This is the fixed inner length of a drone's folding arm, and the arm's cables (two of 4 mm and one of 3 mm) run inside it. Measured from the aircraft's centre, two 14 mm long blocks with 40.25 mm square windows hold it at 105 and 139 mm, each with a vertical M4 bolt through the middle. The fold joint's 40.4 mm square socket starts at 196 mm and ends at 252 mm, with 4 mm rivets entering from both sides at 205 and 224 mm. Windows and socket have 8 mm corner radii. Cable connectors reach out to 88 mm. The rotor, at 681 mm, lifts up to 200 N. Build rate: 240 a year.

The neighbours ask for a 40 mm square outside with 8 mm corners, so the open choices are wall and length. I take 6061-T6 square tube with a 2 mm wall, saw it to 156 mm and drill it in a jig. It runs from 96 mm, clear of the connectors, to the bottom of the socket at 252 mm.

The worst section is at the outer vertical bolt, where 200 N on a 542 mm lever gives 108 N m. The 4.2 mm hole cuts the top and bottom walls, just where bending is highest, and leaves about 2.9 cm³ of section modulus. That makes 38 MPa, against a yield of about 240. The 4.1 mm rivet holes go through the side walls at mid-height, where bending stress is nil. Inside, the tube is 36 mm wide, and the cables pass beside the bolts with about 16 mm on each side. The tube is anodised.

CAD program (build123d, mm):

```python
"""Root tube; x runs out along the arm from the tube's inner end, 96 mm from the aircraft's centre, and z is up."""

from build123d import *

HINGE_R = 257
SEAT_RADII = (105, 139)
ROOT_W, ROOT_WALL, ROOT_CORNER, ROOT_FROM, ROOT_TO = 40, 2, 8, 96, 252
RIVET_X = (-52, -33)
FOLD_RIVET = (4, 10)
RIVET_PLAY = 0.1
Y = Vector(0, 1, 0)
Z = Vector(0, 0, 1)


def facing(point, way):
    """A place at the point whose z axis looks that way."""
    return Plane(origin=point, z_dir=way).location


ROOT_HOLES = [*((Vector(x - ROOT_FROM, 0, 0), Z, 4.2) for x in SEAT_RADII), *((Vector(HINGE_R + x - ROOT_FROM, 0, 0), Y, FOLD_RIVET[0] + RIVET_PLAY) for x in RIVET_X)]

with BuildPart() as root:
    with BuildSketch(Plane.YZ):
        RectangleRounded(ROOT_W, ROOT_W, ROOT_CORNER)
        RectangleRounded(ROOT_W - 2 * ROOT_WALL, ROOT_W - 2 * ROOT_WALL, ROOT_CORNER - ROOT_WALL, mode=Mode.SUBTRACT)
    extrude(amount=ROOT_TO - ROOT_FROM)
    for point, way, d in ROOT_HOLES:
        with Locations(facing(point, way)):
            Hole(d / 2)

result = root.part
```
